A vending hatch is closed by a steel plate that slides up and down behind the door skin. Two guides, one at each edge, keep it in place.

Datum: the plate's centre line, and the skin's inner face.
- The painted plate is 168 mm wide, 221 high and 2 thick, and lies 0.5 mm behind the skin. It travels 202 mm.
- It is driven with up to 30 N at a point 102 mm to one side of its centre line, so it tends to jam.
- On each side three M4 studs stand 91.9 mm from the centre line, 190 mm apart, the middle one 25 mm above the plate's lower edge when the plate is up and the hatch shut. Their flat heads, 14 across and 1 thick, lie on the skin under the guide.
- A sheet guard is clamped on top by the upper two studs.
- Sticky hands, syrup and wash water reach it; nobody will grease it.
- 2,400 a year.

Thirty newtons at 102 mm is a couple of 3.1 N m. Over some 204 mm of guided plate, each edge is pressed with about 15 N. Acetal slides on paint at that load without grease and does not mind water.

The section is constant, so it is an extruded profile, sawn to 420 mm and drilled. That length keeps more than 200 mm of the plate guided at both ends of its travel. The base is 15 x 6 mm. A 5 mm lip reaches over the plate's edge, above a rebate 2.2 mm deep. With the 1 mm stud heads beneath, the slot is 3.2 mm for a 2 mm plate, enough for paint and dirt. Sideways there is 0.4 mm of play at each edge, 0.8 mm in all.

The stud holes are 5 mm, which lets the fitter set that play. They lie evenly about the middle, so the same piece, turned over end, serves left and right.

CAD program (CadQuery, mm):

```python
"""Shutter guide, drawn for the plate's +X edge.

X = 0 is 84.4 from the plate's centre line, Y = 0 lies on the stud heads, 1 behind the skin, and Z = 0 is the middle of its length.
"""

import cadquery as cq

STUD_HOLE = 5
GUIDE_W = 20
GUIDE_T = 6
GUIDE_LIP = 5
GUIDE_REBATE = 2.2
GUIDE_L = 420
GUIDE_STUDS = (-190, 0, 190)
GUIDE_STUD_X = 7.5

GUIDE_SECTION = [(0, 0), (GUIDE_W - GUIDE_LIP, 0), (GUIDE_W - GUIDE_LIP, GUIDE_T), (-GUIDE_LIP, GUIDE_T), (-GUIDE_LIP, GUIDE_REBATE), (0, GUIDE_REBATE)]

guide = (
    cq.Workplane("XY")
    .polyline(GUIDE_SECTION)
    .close()
    .extrude(GUIDE_L / 2, both=True)
    .faces(">Y")
    .workplane(origin=(GUIDE_STUD_X, GUIDE_T, 0))
    .pushPoints([(0, z) for z in GUIDE_STUDS])
    .hole(STUD_HOLE)
)

result = guide
```
